Under our cleaning robot's water tank goes a plate that carries the mop cloth. Datum: floor under the robot's centre; x sideways, y rearward, z up, in mm.

- Tank: flat underside at z 8.6, x ±130.5, from y 64.6 back to a radius of 164.5. It drips from 2 mm outlets at x ±30 and ±90, y 84.
- Lugs on the tank's sides: outer face x ±131.5, flat top z 19.5, y 79 to 91, with a cheek at their rear end. A ridge near the front stands out 0.6.
- Above z 10, the robot leaves x ±134.5.
- Cloth: back at z 4, about 276 x 97, held by two strips of hook tape, 130 x 16, centred at y 102 and 138. Hook and loop together are 1 thick.

The floor presses up with about 6 N. The plate should snap on from below and slide off forward by hand, always wet. 60,000 a year.

The plate spreads 6 N over a wide cloth and has to come off daily, so it should be light, stiff and snap on without loose parts. ABS, injection moulded, suits this and stands water.

It is a shallow tray: a 2.2 mm floor from z 4 to 6.2, and a rim 2.6 mm wide up to the tank. Low ribs also reach the tank, so the floor can't bow under the cloth. Four 5 mm holes lie under the outlets and allow some misalignment. Two recesses, 1 mm deep, take the tapes, so the cloth lies flat.

A latch 9 mm wide rises at each side, and its barb hooks 0.65 mm over the lug. Above its foot the arm is 11 mm long and up to 1.8 mm thick, so snapping on strains it by 3 × 1.8 × 0.65 / (2 × 11²) = 1.5 %, which ABS takes. The cheeks hold the plate against the floor's drag; pushed forward, the latches ride over the ridges.

Windows under the barbs let the mould form them without slides.

The model, in CadQuery:

```python
"""Mop plate."""

import math
import cadquery as cq

RIB = 2
DRAFT = 0.6
TANK_X = 130.5
TANK_Z = 8.6
OUTLETS = [(x, 84) for x in (-90, -30, 30, 90)]
PAD_T = 4
PLATE_X, PLATE_Y, PLATE_R, EAR_Y = 134, 62.5, 164.5, 77
PLATE_HOOK_Y, PLATE_HOOK_W, PLATE_HOOK_Z = 86, 9, 19.5
PLATE_LATCH_X, PLATE_BARB = TANK_X + 1.15, (0.8, 7.4)  # the latch's inner face; reach and width of its barb
TAPES, TAPE = [(0, 102), (0, 138)], (130, 16)


def both(*places):
    return [(s * x, *rest) for x, *rest in places for s in (1, -1)]


def slope(angle):
    return math.tan(math.radians(angle))


def level(z):
    return cq.Workplane("XY", origin=(0, 0, z))


def eared(half_width, front, radius, inset=0, corner=1.5):
    """The plan of mop plate and pad: a segment of a disc, cut back at its two corners."""
    w, ear = half_width - inset, EAR_Y + inset * slope(22.5)
    corners = [(s * x, y) for s in (1, -1) for x, y in ((w, front + inset), (w, ear), (w + 100, ear + 100))[::s]]
    return (
        cq.Sketch()
        .circle(radius - inset)
        .polygon(corners + corners[:1], mode="i")
        .vertices()
        .fillet(corner)
    )


top, rim = PAD_T + 2.2, TANK_Z
plate = level(rim).placeSketch(eared(PLATE_X, PLATE_Y, PLATE_R, 0, 3)).extrude(PAD_T - rim, taper=DRAFT)
plate = plate.cut(level(top).placeSketch(eared(PLATE_X, PLATE_Y, PLATE_R, RIB + 0.6)).extrude(rim - top))

# ribs bear on the tank before and behind the latches
plate = plate.union(level(top).pushPoints([(0, 68), (0, 94)]).rect(2 * TANK_X - 20, 1.3).extrude(rim - top))
plate = plate.union(level(top).pushPoints(both((50, 120))).rect(1.3, 62).extrude(rim - top))

# the notch in the front edge
plate = plate.cut(level(rim).center(0, PLATE_Y).rect(2.5, 2.4).extrude(PAD_T - 1 - rim, taper=DRAFT))
plate = plate.cut(level(PAD_T).pushPoints(TAPES).rect(TAPE[0] + 1, TAPE[1] + 1).extrude(1))
plate = plate.cut(level(PAD_T).pushPoints(OUTLETS).circle(5 / 2).extrude(top - PAD_T))

# side latches over their windows: the plate snaps on from below, and slides off forward
lug, hook, (reach, wide) = PLATE_LATCH_X, PLATE_HOOK_Z + 0.1, PLATE_BARB
flare = 2 * (rim - PAD_T) * slope(DRAFT)  # the windows widen upward
plate = plate.cut(
    level(rim)
    .pushPoints(both((lug - 1.3, PLATE_HOOK_Y)))
    .rect(2.6 + flare, PLATE_HOOK_W + 1 + flare)
    .extrude(PAD_T - rim, taper=DRAFT)
)
ties = (  # from their roots to the rim
    level(top)
    .pushPoints(both(*[(lug + 4, PLATE_HOOK_Y + k * (PLATE_HOOK_W - 1.4) / 2) for k in (-1, 0, 1)]))
    .rect(7, 1.4)
    .extrude(rim - top)
    .intersect(level(top).placeSketch(eared(PLATE_X, PLATE_Y, PLATE_R, 1)).extrude(rim - top))
)
plate = plate.union(ties)
for side in (1, -1):
    barb = [(side * (lug + d), z) for d, z in ((0, top), (1.8, top), (1.3, hook + 2), (0.3, hook + 2), (-reach, hook + 0.4), (-reach, hook), (0, hook))]
    plate = plate.union(
        cq.Workplane("XZ", origin=(0, PLATE_HOOK_Y, 0))
        .polyline(barb)
        .close()
        .extrude(PLATE_HOOK_W / 2, both=True)
    )
# the barbs are narrower than their arms
plate = plate.cut(
    level(hook - 1)
    .pushPoints(both(*[(lug - 1, PLATE_HOOK_Y + s * (wide / 2 + 1)) for s in (1, -1)]))
    .rect(2, 2)
    .extrude(3)
)

result = plate
```
